Between the body of a pallet truck and its lifting fork frame lies a gap that could trap a hand. This part closes it from above.

- It is fixed on the fork frame's top beam, 550 mm wide, whose front edge is 25 mm from the body's upright steel bulkhead.
- Four M5 screws, 160 mm apart, stand 47 mm from the bulkhead. A steel clamping strip reaches from 35 to 59 mm from it.
- During each 120 mm lift the gap opens to 40 mm and closes again, while the beam slides up along the bulkhead.
- The bulkhead narrows toward its top: 160 mm above the lowered beam it is about 440 mm wide. It ends 168 mm above the beam.
- The lip crosses openings in the bulkhead: two slots, 16 mm wide, that end 75 mm above the lowered beam, and a camera's window, 72 mm wide, from 89 to 115 mm above it.
- The gap must stay covered throughout, without a spring or any adjustment.
- Hydraulic oil may drip on it.
- Expected life is 400,000 lifts; 300 trucks a year.

The gap changes by 15 mm while the surfaces slide past each other, so a rigid lid would either jam or leave an opening. A rubber lip can follow both movements. NBR withstands the oil.

The flap is 5 mm thick and 550 wide. It is vulcanised over a form from raw NBR sheet, then trimmed and punched, since cured sheet doesn't keep a shape that is set hot. It lies flat under the strip, turns up through a 24 mm outer radius and stands 46 high against the bulkhead. It is formed 45 degrees flatter than it sits, so its own stiffness keeps it pressed on.

From the strip's edge it has about 11 + 34 + 22 = 67 mm of free length. As formed, at 45 degrees, it reaches 11 + 24 sin 45° + 39 cos 45° = 55.5 mm forward. The widest distance to bridge is 50, so at half lift the lip of a new flap touches with 5 mm to spare. Rubber held upright takes a set: after 10 degrees of it the lip reaches 11 + 24 sin 45° + 39 cos 55° = 50 mm and only just touches, and each further degree would open about half a millimetre. A lip 40 high would have 1 mm to spare when new, and be 3 mm short after those 10 degrees. At full lift the lip stays just below the bulkhead's top (120 + 46 = 166), so there is no room for a much higher one. The four 6 mm holes have play for soft sheet.

In the upper half of the lift a bulkhead that narrows toward its top is narrower than the flap where its lip touches, and the outer ends stand free. At full lift that is about (550 - 440) / 2 = 55 mm at each side, and a little more at the lip's edge. There the flap leans over the bulkhead's sloping edge without closing on it, about 14 mm above it where that edge is level with the beam's top. Fingers can get in, so with such a bulkhead the gap is not covered throughout. The bulkhead's designer is therefore asked to keep it 550 wide up to its top, 168 mm above the lowered beam. The flap, 550 wide too, then has the bulkhead behind both its ends at every height of the lift. Without that change it doesn't meet the brief.

Wear is to be tested, on a bulkhead with its slots and window, and so is the set of the rubber.

The part in CadQuery (millimetres):

```python
"""Gap flap, drawn as it sits with the forks lowered: the bulkhead's rear face is at y = 384, the beam's top at z = 0."""

import cadquery as cq

BULKHEAD_Y = 372
BULKHEAD_T = 12
BACK_Y = BULKHEAD_Y + BULKHEAD_T
FORK_SPAN = 550  # 25 clear of each outer block of an EN 13698-1 pallet, 32.5 of its middle one
FINGER_GAP = 25  # least gap between the two frames; it opens to 40 at half lift, so a flap and two guards close it
FLAP_T = 5
FLAP_H = 46  # at 40, a set of 10 degrees would leave the lip 3 short of the bulkhead at half lift
FLAP_END = 443
STRIP_W = 24
FLAP_SCREWS = [(x, FLAP_END - STRIP_W / 2) for x in range(-240, 241, 160)]
CLEAR = {3: 3.4, 4: 4.5, 5: 5.5, 6: 6.6, 8: 9, 10: 11}

BEND_R = FINGER_GAP - 1

# formed 45 degrees flatter than it sits, it presses on the bulkhead and wipes along it, so that no hand gets between the frames
flap = (
    cq.Workplane("YZ")
    .moveTo(BACK_Y, FLAP_H)
    .lineTo(BACK_Y, BEND_R)
    .tangentArcPoint((BACK_Y + BEND_R, 0), relative=False)
    .lineTo(FLAP_END, 0)
    .lineTo(FLAP_END, FLAP_T)
    .lineTo(BACK_Y + BEND_R, FLAP_T)
    .tangentArcPoint((BACK_Y + FLAP_T, BEND_R), relative=False)
    .lineTo(BACK_Y + FLAP_T, FLAP_H)
    .close()
    .extrude(FORK_SPAN / 2, both=True)
)
screw_holes = cq.Workplane("XY").pushPoints(FLAP_SCREWS).circle((CLEAR[5] + 0.5) / 2).extrude(FLAP_T)

result = flap.cut(screw_holes)
```
